- A shelf that carries two towers of circuit boards above a robot's battery.
- All positions are in mm from the near inner post: x outboard, y forward.
- Four posts, 8 mm in diameter with M4 threads, support it from below at (0, 0), (154, 23), (154, 65) and (0, 68).
- Tower one stands on M3 studs at x = 9 and 51, tower two at x = 75 and 167, each at y = 0 and 68. Nuts go underneath.
- The battery's strap ends 22 mm below the shelf.
- A swinging rod moves in the plane x = −47; stay 20 mm away from it. A switch stand begins at y = 106.
- Load: 0.5 kg of electronics, tripled by bumps.
- Live solder joints sit 8 mm above the shelf. One is made each year.

Bare joints and loose strands close above the shelf call for an insulator. Phenolic laminate is one, costs little and is stiff enough as a plain plate, so no liner or edge fold is needed.

The bumps make 15 N. Taken at the middle of the 154 mm span, on 85 mm of width, that bends 3 mm laminate by under 1 mm, at about 5 MPa. A thicker plate would only add weight high up.

The outline is 180 × 85 mm, from x = −7 to 173 and y = −9 to 76. It encloses all twelve fixings and stays 40 mm from the rod's plane.

The four post holes are 4.5 mm and the eight stud holes 3.4 mm, so spacing errors in posts and boards do not bind. The closest pairs are 9 mm apart, which leaves nearly 2 mm between a post and the neighbouring nut.

With every hole straight through, the sheet is taped down, drilled and cut out in one set-up.

The model, in build123d:

```python
"""Right deck. The origin lies on the underside, 47 inboard of the near inner post and 6 forward of it, so that post is at (47, -6) here."""

from build123d import *

clearance = {3: 3.4, 4: 4.5, 8: 9}
base_top = 94
post_length = 70
deck_width, deck_gap, deck_near, deck_far, deck_thickness = 180, 80, -15, 70, 3
deck_under = base_top + post_length
deck_top = deck_under + deck_thickness
right_posts = [(47, -6), (201, 17), (201, 59), (47, 62)]
small_holes = [(x, y) for y in (-34, 34) for x in (-21, 21)]
large_holes = [(x, y) for y in (-34, 34) for x in (-46, 46)]
carrier_holes = [(-21, 0), (21, 0)]
tower_y = 28
nut_height = 2.4
front_sonar, side_sonar = Location((-190, 56, 0)), Location((-196, 18, 0), (0, 0, 90))
driver_towers = [Location((-123, tower_y, 0)), Location((-67, tower_y, 0))]
rod_tower, controller = Location((77, tower_y, 0)), Location((168, tower_y, 0))
towers = [  # place, holes, height of its foot, (spacer, board) from the deck up
    (side_sonar, carrier_holes, deck_top, [(20, "Sonar carrier-2")]),
    (front_sonar, carrier_holes, deck_top, [(60, "Sonar carrier-1")]),
    (driver_towers[0], small_holes, deck_top, [(8, "Driver board-1"), (45, "Ranger board-1")]),
    (driver_towers[1], small_holes, deck_top, [(8, "Driver board-2"), (45, "Ranger board-2")]),
    (controller, large_holes, deck_top, [(8, "Power board-1"), (30, "Port board-1"), (12, "Processor board-1")]),
    (rod_tower, small_holes, deck_top + nut_height, [(22, "Regulator board-1"), (50, "Angle board-1"), (30, "Link board-1")]),
]


def tower_holes(side):
    """Where the towers of one side stand on their deck."""
    feet = [(place * Location(hole)).position for place, holes, _, _ in towers for hole in holes]
    return [(p.X, p.Y) for p in feet if p.X * side > 0]


def deck_profile(side):
    with BuildSketch() as profile:
        with Locations((side * (deck_gap + deck_width) / 2, (deck_near + deck_far) / 2)):
            RectangleRounded(deck_width, deck_far - deck_near, 1)
    return profile.sketch


side = 1
posts = right_posts

with BuildPart() as plate:
    extrude(deck_profile(side), amount=deck_thickness)
    with Locations(*posts):
        Hole(clearance[4] / 2)
    with Locations(*tower_holes(side)):
        Hole(clearance[3] / 2)

result = plate.part
```
